Two lead-acid blocks stand side by side on a steel deck, 154 mm wide together and 12.6 kg. A strap holds them down; your part keeps them from sliding lengthwise. One goes at each end of the pair, so we need 300 a year for 150 robots.

The worst push comes in the van, when the driver brakes at about 0.8 g: 100 N on one stop. The deck has two M4 threads for each stop, 100 mm apart, centred on the pair and 15.5 mm from the batteries' end faces. Battery cases vary by a millimetre or so in length, and the stop should sit close against them. The terminals are at the top, well out of the way.

An angle of 2 mm steel, cut and bent once, stops both blocks together. It is 140 mm long, so it bears on nearly the whole width of the pair.

The upright is 16 mm high, enough to catch the cases while they can still be lifted over it. With 100 N at its upper edge, the bend sees about 100 x 14 / 93 mm3 = 15 MPa.

The foot is 24 mm deep and has two slots that give 2 mm each way, so the fitter pushes the stop up to the batteries and then tightens. The slots run the way the batteries push, so friction holds the stop. Two M4 screws at about 2 kN each, with a friction of 0.15, hold 600 N. Zinc plating protects the cut edges.

The model, in build123d:

```python
"""Battery stop. An angle with its back on y = 0; the slots set it against the batteries."""

import math
from build123d import *

CLEAR = {3: 3.4, 4: 4.5, 5: 5.5, 6: 6.6, 8: 9}  # clearance holes by thread
SHEET_T = 2
STOP_L, STOP_H, STOP_W, STOP_SCREWS = 140, 16, 24, 100


def pair(x, y=0):
    return [(x, y), (-x, y)]


def bent_section(plane, t, *points):
    """The section of sheet that is bent along a centre line, with an inside radius of one thickness."""
    line = [Vector(p) for p in points]
    normals = [Vector(a.Y - b.Y, b.X - a.X).normalized() for a, b in zip(line, line[1:])]
    mitres = [(a + b) / (1 + a.dot(b)) * t / 2 for a, b in zip(normals[:1] + normals, normals + normals[-1:])]
    face = Face(Wire.make_polygon([p - m for p, m in zip(line, mitres)] + [p + m for p, m in zip(line, mitres)][::-1]))
    for point, mitre, a, b in zip(line[1:], mitres[1:], normals, normals[1:]):
        inward = mitre * math.copysign(1, a.cross(b).Z)
        for corner, radius in ((point + inward, t), (point - inward, 2 * t)):
            face = face.fillet_2d(radius, [face.vertices().sort_by_distance(corner)[0]])
    return plane * face


t = SHEET_T
with BuildPart() as stop:
    extrude(bent_section(Plane.YZ, t, (STOP_W, t / 2), (t / 2, t / 2), (t / 2, STOP_H)), STOP_L / 2, both=True)
    with BuildSketch():
        with Locations(*pair(STOP_SCREWS / 2, STOP_W - 9)):
            SlotCenterToCenter(4, CLEAR[4], rotation=90)
    extrude(amount=t, mode=Mode.SUBTRACT)

result = stop.part
```
